A workboat lifts a data buoy by two slings from a 1 m spreader, and each sling hooks on to one of these parts from above, sometimes afloat. Take the corner between the hull's upright wall and the underside of its rim flange as datum. The wall runs down from there, 350 mm from the buoy's axis; the flange reaches 62 mm outward and is 12 mm thick. A wider hood sits on the flange, and its edge is 102 mm out. Sling and hook must stay clear of that edge. Wall and flange are polyethylene. The pull is 1,100 N upward, in salt water and sun. The yearly need is 40.

The slings hang 150 mm out from the wall, and the hood ends at 102 mm. The eye therefore sits 140 mm out and 12 mm below the flange's underside: its centre is 38 mm outside the hood's edge, with the sling almost plumb.

HDPE, 20 mm thick, welds to both wall and flange, and a router cuts the whole outline, eye included, in one setting. The root is 120 mm deep on the wall, and the top edge runs along the flange, so the weld follows two sides of the corner.

The lower edge tapers to the nose as the bending falls. Where the lug leaves the flange, 1,100 N x 78 mm on 20 x 86 mm gives 3.5 MPa, against about 23 MPa at yield. The 28 mm eye keeps 14 mm of plastic round it, or 2 MPa in shear above the hook.

The part in build123d (millimetres):

```python
"""Lifting lug. From the corner between drum and flange, with x outward and y up."""

import math
from build123d import *

LIFT_T = 20
LIFT_FOOT = 120
LIFT_EYE, LIFT_R, LIFT_HOLE, LIFT_FILLET = (140, -12), 28, 28, 8  # the eye, from the corner between drum and flange


def holes(points, diameter):
    """Round holes in the sketch that is being drawn."""
    with Locations(*points):
        Circle(diameter / 2, mode=Mode.SUBTRACT)


with BuildPart() as lug:
    with BuildSketch() as outline:
        with BuildLine():
            start = math.degrees(math.asin(-LIFT_EYE[1] / LIFT_R))
            nose = CenterArc(LIFT_EYE, LIFT_R, -60, 240 - start)
            Polyline(nose @ 1, (0, 0), (0, -LIFT_FOOT), nose @ 0)
        make_face()
        fillet(outline.vertices().sort_by_distance(nose @ 1)[0], LIFT_FILLET)
        holes([LIFT_EYE], LIFT_HOLE)
    extrude(amount=LIFT_T / 2, both=True)

result = lug.part
```
